Powder guns are set by hand along a horizontal bar, and this piece clamps a polished stainless tube, 30 mm in diameter, against a saddle. The datum is the tube's axis. The saddle is a round block 54 mm across, with a half bore for the tube, a flat face 0.5 mm below the axis, and two M5 threads 20.5 mm either side of it, across the tube. Released, the tube must slide and turn; tightened, it must hold a turning moment of 10 N m, which a gun's weight causes when the lift reverses. Operators and hoses brush past it, and powder is wiped off daily. Each machine has eight, so 960 a year are needed.

With 960 a year, the piece should come quickly from bar. I turn it from 6061 aluminium at 54 mm, flush with the saddle, then bore and drill it on the mill. The round outside keeps hoses from catching, and the top edge has a 1.5 mm chamfer. Left as cut, the other edges would be sharp, down to 56 degrees where the half bore leaves the round side by the flat face, and could cut a hand that wipes off powder. So the half bore's ends and the flat face's outer edge have a 0.4 mm chamfer, and the counterbores' rims 0.2 mm, as only 0.25 mm of flat lies outside them.

The half bore is 30.05 mm, a close fit on the tube. The flat face stops 0.5 mm above the axis, so 1 mm stays open to the saddle and the screws squeeze the tube rather than closing the faces.

Two M5 screws at 3 N m give about 3 kN each. With friction of 0.15 on both sides of the tube, that holds 0.15 x 6,000 N x 0.03 m = 27 N m, against the 10 N m needed. The top lies 26 mm from the axis, which leaves 11 mm of metal over the tube. Counterbores 6 mm deep sink the screw heads.

CAD program (FreeCAD, mm):

```python
"""Clamp cap."""

import FreeCAD as App
import Part
from FreeCAD import Vector

RIGHT = Vector(1, 0, 0)
BACK = Vector(0, 1, 0)
UP = Vector(0, 0, 1)
CLEAR = {3: 3.4, 4: 4.5, 5: 5.5, 6: 6.6, 8: 9, 10: 11}  # clearance holes
EDGE_BREAK, RIM_BREAK = 0.4, 0.2  # chamfers on the cut edges that a hand or hose meets
BAR_D = 30
HUB_BORE = BAR_D + 0.05
COUNTERBORE_D, COUNTERBORE_H = 9.5, 6
CLAMP_D = 54
CLAMP_END = 26
CLAMP_GAP = 1
CLAMP_HOLES = [(0, -20.5), (0, 20.5)]


def edges_at(shape, z):
    """The edges whose centres lie at a height."""
    return [e for e in shape.Edges if abs(e.CenterOfMass.z - z) < 1e-3]


p = Part.makeCylinder(CLAMP_D / 2, CLAMP_END - CLAMP_GAP / 2, Vector(0, 0, CLAMP_GAP / 2))
p = p.rotated(Vector(0, 0, 0), UP, 90)  # turned, so that the model's seam misses the half bore's ends
p = p.makeChamfer(1.5, edges_at(p, CLAMP_END))
p = p.makeChamfer(EDGE_BREAK, edges_at(p, CLAMP_GAP / 2))

# the bore's own seam is turned to the underside, clear of the cap
bore = Part.makeCylinder(HUB_BORE / 2, 2 * CLAMP_D, Vector(0, 0, -CLAMP_D))
p = p.cut(bore.rotated(Vector(0, 0, 0), BACK, 90))
bore_ends = [
    e for e in p.Edges
    if abs(e.CenterOfMass.y) < 0.1 and abs(e.CenterOfMass.x) > HUB_BORE / 2
]
p = p.makeChamfer(EDGE_BREAK, bore_ends)  # the half bore's ends

for x, y in CLAMP_HOLES:
    p = p.cut(Part.makeCylinder(CLEAR[5] / 2, CLAMP_END + 1, Vector(x, y, 0)))
    p = p.cut(Part.makeCylinder(COUNTERBORE_D / 2, COUNTERBORE_H + 1, Vector(x, y, CLAMP_END - COUNTERBORE_H)))
rims = [e for e in edges_at(p, CLAMP_END) if abs(e.CenterOfMass.y) > 1]
p = p.makeChamfer(RIM_BREAK, rims)  # the counterbores' rims

result = p
Part.show(result)
```
